This piece carries the eight plug contacts of an RJ45 jack, keeps them apart and insulates them from a zinc body.

- Datum: x, y from the cable axis, z back from the jack's face.
- Bay in the body: x -6.95 to 0.4, y ±5.5 at z 10, corners R0.4, narrowing forward at 1° a side, front wall at z 1.
- Board: underside at z 11.2, two holes Ø0.9 at x -2, y ±4.9. Four soldered terminal tails stand out of the underside to z 10.8, at x -5.4, y ±2.1 and ±4.8.
- Contacts: strip 0.5 wide, 0.4 thick, pitch 1.02. Each runs forward along x -5.8, turns back at z 1.8, and ends in a free tip at x -1.2, z 9.15, which a plug pushes toward -x. Tails rise at x -3 and -1.2 in turn. A tang 0.8 wide lies 1.1 to 1.7 before each tail, at z 10.2, and must be gripped.
- Plug room: x from -3.5 up, to z 8.6.
- 1000 V between contacts, 1500 V to the body; V-0.
- 500,000 a year.

At 1.02 pitch there is little room between contacts. Slots of 0.58 leave the 0.5 strip free and dividers of 0.44, so the material is PA6 V0, which flows into such thin teeth.

The comb is deepest behind the plug room, at z 8.6 to 10.5, where its slots reach x -1.05 and guide the free tips. Forward to z 5.8 only low dividers remain, and beyond that none, so the contacts can flex. On the -x side a wall 0.64 to 0.85 thick lies between the contacts and the body. The front is open: there 0.8 of air parts the contacts' turns from the body's front wall. At about 3 kV/mm that gap breaks down at 2.4 kV, above the 1500 V asked.

Pockets 0.76 wide grip the 0.8 tangs. They open to the rear, so the contacts are pressed in from there and the mould needs no slide.

Two rails reach the board at z 11.2 and keep the comb square. Tapered pegs of Ø0.85 enter the 0.9 holes and locate the tails.

CAD program (FreeCAD, mm):

```python
"""Contact holder."""

import math

import FreeCAD as App
import Part
from FreeCAD import Vector

SIDES = (1, -1)
CAST_DRAFT, MOULD_DRAFT = 1, 0.6
PLAY, FIT, CORNER_R = 0.1, 0.05, 0.4
SOCKET_X, SOCKET_Y, SOCKET_DEPTH = 3.5, 6.05, 8.6
CONTACT_PITCH = 1.02
AIR_X = 6.95
BAY_X, BAY_Y, FRONT_WALL = 0.4, 5.5, 1  # the holder's bay
BOARD_Z = 11.2
PEG_AT, PEG_D, PEG_LONG = [(-2, s * 4.9) for s in SIDES], 0.9, 1.2
CONTACT_T = 0.4
CONTACT_X = -5.8
CONTACT_JOG = 10.2
ROW_X = (-3, -1.2)
CONTACT_AT = [(ROW_X[k % 2], (3.5 - k) * CONTACT_PITCH) for k in range(8)]
TANG_X, TANG_W, TANG_GRIP = (-1.7, -1.1), 0.8, 0.04  # a tang before each tail is pressed into a pocket of the comb
COMB_TOP, COMB_SLOT, COMB_END, RAIL_X, RAIL_W = 10.5, 0.58, -1.05, (-4, -0.1), 1.1
DIVIDER_X, DIVIDER_Z = -5.3, 5.8


def outline(x0, x1, y0, y1, z, radius=0):
    """A rectangular wire at z, with rounded corners if radius is given."""
    x0, x1, y0, y1 = x0 + radius, x1 - radius, y0 + radius, y1 - radius
    wire = Part.makePolygon(
        [Vector(x0, y0, z), Vector(x1, y0, z), Vector(x1, y1, z), Vector(x0, y1, z), Vector(x0, y0, z)]
    )
    return wire.makeOffset2D(radius).Wires[0] if radius else wire


def pad(xs, ys, z0, z1, taper=0, radius=0):
    """A rectangle at z0, extruded to z1."""
    (x0, x1), (y0, y1) = sorted(xs), sorted(ys)
    height = abs(z1 - z0)
    if not taper:
        return Part.makeBox(x1 - x0, y1 - y0, height, Vector(x0, y0, min(z0, z1)))
    inset = height * math.tan(math.radians(taper))
    start = outline(x0, x1, y0, y1, z0, radius)
    end = outline(x0 + inset, x1 - inset, y0 + inset, y1 - inset, z1, radius - inset if radius else 0)
    return Part.makeLoft([start, end], True, True)


def drafted_pocket(xs, ys, floor_z, mouth_z):
    """A rectangle at floor_z, widening by the mould draft to mouth_z."""
    return pad(xs, ys, floor_z, mouth_z, -MOULD_DRAFT)


def both(size):
    return -size, size


bed_x, side_y, row_y = CONTACT_X - CONTACT_T / 2 - FIT, BAY_Y - FIT, CONTACT_AT[0][1] + COMB_SLOT / 2
front_z, pocket_y = FRONT_WALL + PLAY, (TANG_W - TANG_GRIP) / 2
holder = pad((FIT - AIR_X, BAY_X - FIT), both(side_y), COMB_TOP, front_z, CAST_DRAFT, radius=CORNER_R)
# room for the plug, and for the contacts to flex
holder = (
    holder.cut(drafted_pocket(both(SOCKET_X), both(SOCKET_Y), SOCKET_DEPTH, front_z))
    .cut(pad((DIVIDER_X, 0), both(row_y), SOCKET_DEPTH, DIVIDER_Z))
    .cut(drafted_pocket((bed_x, 0), both(row_y), DIVIDER_Z, front_z))
)
for x, y in CONTACT_AT:
    holder = holder.cut(
        pad((bed_x, COMB_END), (y - COMB_SLOT / 2, y + COMB_SLOT / 2), DIVIDER_Z, COMB_TOP)
    ).cut(
        pad(
            (x + TANG_X[0] - FIT, x + TANG_X[1] + FIT),
            (y - pocket_y, y + pocket_y),
            CONTACT_JOG - CONTACT_T / 2,
            COMB_TOP,
        )
    )
for s in SIDES:  # rails and pegs set it square on the board
    holder = holder.fuse(pad(RAIL_X, (s * (side_y - RAIL_W), s * side_y), COMB_TOP, BOARD_Z))
peg_r = (PEG_D - FIT) / 2
peg_tip_r = peg_r - PEG_LONG * math.tan(math.radians(2 * MOULD_DRAFT))
pegs = [Part.makeCone(peg_r, peg_tip_r, PEG_LONG, Vector(x, y, BOARD_Z)) for x, y in PEG_AT]

result = holder.multiFuse(pegs).removeSplitter()
Part.show(result)
```
